An aileron servo lies flat in a drone's right wing, and this seat, 60 a year, holds it between skins whose inner faces converge from about 19 mm apart in front to 12 mm behind. From the aileron's hinge line at the servo arm, in mm: the lower skin is open from 18 to 74 ahead and from 31 inboard to 7 outboard; the servo's case, 36 long, 23.5 wide and 10.3 thick, lies from 28 to 64 ahead and 5 to 28.5 inboard, its lugs' upper faces 1.3 below the line and their holes 69 and 23 ahead, 16.75 inboard. A 22 × 8 × 3 connector is centred 43 inboard, 46 ahead and 1.3 below, an antenna lead runs spanwise 58 ahead and 5.2 above, and at stall the pushrod pulls 40 N, 17.3 below the line. A cover over the skin's opening clamps the lugs with two 2.2 × 9.5 tapping screws, whose tips reach 3.2 above the line.

The seat has to fill a tapering space, locate a servo and pass two leads, so I print it in PA12.

Its upper and lower faces follow the skins with 0.15 mm for glue, and it spreads the servo's pull over a block 43 × 60 mm in plan. The walls round the skin opening are 2 mm thick, and 3 mm on the inboard side, where the connector's sleeve joins.

The servo drops in from below through a slot 36.6 mm long, until its lugs meet a face 1.3 mm below the hinge line. Two 1.8 mm pilot holes take tapping screws. The pushrod's 40 N acts 16 mm below that face and the screws are 46 mm apart, so the loaded one sees about 14 N of pull.

Inboard, a sleeve with 1.2 mm walls holds the connector's socket, so that the servo can be unplugged from the bay. A 3 mm hole leads the antenna cable over the top.

The part in CadQuery (millimetres):

```python
"""Right servo frame."""

import math
import cadquery as cq

BOND = 0.15                         # glue line
WING_ROOT, WING_SEAM = (50, 368, 196), (1237, 398, 118)           # x, leading edge, chord
WING_THICK, WING_CAMBER, WING_EDGE = 0.13, 0.025, 0.85            # no more camber, so that the skins part on a plane
SKIN = 0.8
AILERON_CHORD = 32
AILERON_ARM_X = 720
AILERON_HINGE_Z = 3.6
SERVO_Y = -36
SERVO_Z = -2.3
WING_SERVO = (10.3, 36, 23.5)       # thickness, length, depth along the shaft
WING_SERVO_LUGS = (-33, 13)
SERVO_NECK = 5
BAY_X, BAY_Y = (-31, 7), (-74, -18)
CONNECTOR, CONNECTOR_X, SERVO_LEAD = (22, 8, 3), -43, (-46, -1.3)                    # a servo's plug in its socket; y, z of its lead


def tapered(root, tip, s):
    """The row at s on straight lines through two rows."""
    return [a + (b - a) * (s - root[0]) / (tip[0] - root[0]) for a, b in zip(root[1:], tip[1:])]


EDGE_SWEEP = math.degrees(math.atan((sum(WING_SEAM[1:]) - sum(WING_ROOT[1:])) / (WING_SEAM[0] - WING_ROOT[0])))
AILERON = cq.Location(
    cq.Vector(AILERON_ARM_X, sum(tapered(WING_ROOT, WING_SEAM, AILERON_ARM_X)) - AILERON_CHORD, AILERON_HINGE_Z),
    cq.Vector(0, 0, 1),
    EDGE_SWEEP,
)
LUG_X = -SERVO_NECK - WING_SERVO[2] / 2


def block(x, y, z):
    """A box between pairs of limits."""
    return cq.Workplane(origin=(min(x), min(y), min(z))).box(
        max(x) - min(x), max(y) - min(y), max(z) - min(z), centered=False
    )


def foil(chord, thick, camber, edge, way, inset, reach, blunt):
    """Points of a four-digit aerofoil from its nose aft: way 1 above, -1 below."""
    def surface(u):
        x = u * u
        half = 5 * thick * (0.2969 * u - 0.126 * x - 0.3516 * x ** 2 + 0.2843 * x ** 3 - 0.1036 * x ** 4)
        arch = camber * (5 * x - 6.25 * x * x if x < 0.4 else (0.2 + 0.8 * x - x * x) / 0.36)
        return cq.Vector(x * chord, arch * chord + way * (half * chord + edge * x), 0)
    first = math.sqrt(blunt / chord)
    steps = [first + (math.sqrt(reach) - first) * i / 12 for i in range(1, 13)]
    points = [
        surface(u) + (surface(u + 1e-4) - surface(u - 1e-4)).normalized().cross(cq.Vector(0, 0, way)) * inset
        for u in steps
    ]
    return [(inset + 0.7 * blunt, 0), *((p.x, p.y) for p in points)]


def foil_wire(x, inset):
    """The wing's closed aerofoil at x; an inset one ends where 0.6 of room is left."""
    le, chord = tapered(WING_ROOT, WING_SEAM, x)
    reach = 1 - max(2 * inset + 0.6 - 2 * WING_EDGE, 0) / (2.4 * WING_THICK * chord) - max(inset, 0) / chord
    blunt = max(2 * inset - 1.1 * WING_THICK ** 2 * chord, 0)
    upper, lower = (
        [cq.Vector(x, le + a, b) for a, b in foil(chord, WING_THICK, WING_CAMBER, WING_EDGE, way, inset, reach, blunt)]
        for way in (1, -1)
    )
    return cq.Wire.assembleEdges([
        cq.Edge.makeSpline(upper, parameters=list(range(len(upper)))),
        cq.Edge.makeLine(upper[-1], lower[-1]),
        cq.Edge.makeSpline(lower, parameters=list(range(len(lower)))),
    ])


def wing(start, end, inset):
    return cq.Solid.makeLoft([foil_wire(x, inset) for x in (start, end)], True)


COAX_WAY = (-58, 5.2)               # y, z of the antenna lead's way over the aileron servo


def connector_sleeve(wall, start=BAY_X[0]):
    """Round a servo's connector, whose socket is bonded in it; the plug pulls out into the bay."""
    y, z = SERVO_LEAD
    half_y, half_z = CONNECTOR[1] / 2 + wall, CONNECTOR[2] / 2 + wall
    return block((start, CONNECTOR_X - 4), (y - half_y, y + half_y), (z - half_z, z + half_z))


def servo_room():
    """What a wing servo, its arm, connector and cover screws take out of their seat, in hinge coordinates."""
    thick, length, depth = WING_SERVO
    front, rear = SERVO_Y + WING_SERVO_LUGS[0] + 4.7, SERVO_Y + WING_SERVO_LUGS[1] - 4.7
    screws = (
        cq.Workplane(origin=(0, 0, SERVO_Z))
        .pushPoints([(LUG_X, SERVO_Y + y) for y in WING_SERVO_LUGS])
        .circle(1.8 / 2)
        .extrude(6.2)
    )
    return (
        block((-SERVO_NECK - depth - 0.3, 4), (front, rear), (-30, 30))
        .union(block(BAY_X, BAY_Y, (-30, SERVO_Z + 1)))
        .union(connector_sleeve(0.1, LUG_X))
        .union(screws)
    )


def make_left_servo_frame():
    coax = cq.Workplane("YZ", origin=(-50, 0, 0)).center(*COAX_WAY).circle(3 / 2).extrude(80)
    inside = wing(AILERON_ARM_X - 50, AILERON_ARM_X + 30, SKIN + BOND).moved(AILERON.inverse)
    return (
        cq.Workplane(obj=inside)
        .intersect(block((BAY_X[0] - 3, BAY_X[1] + 2), (BAY_Y[0] - 2, BAY_Y[1] + 2), (-30, 30)))
        .union(connector_sleeve(1.3))
        .cut(servo_room())
        .cut(coax)
    )


result = make_left_servo_frame().mirror("YZ")
```
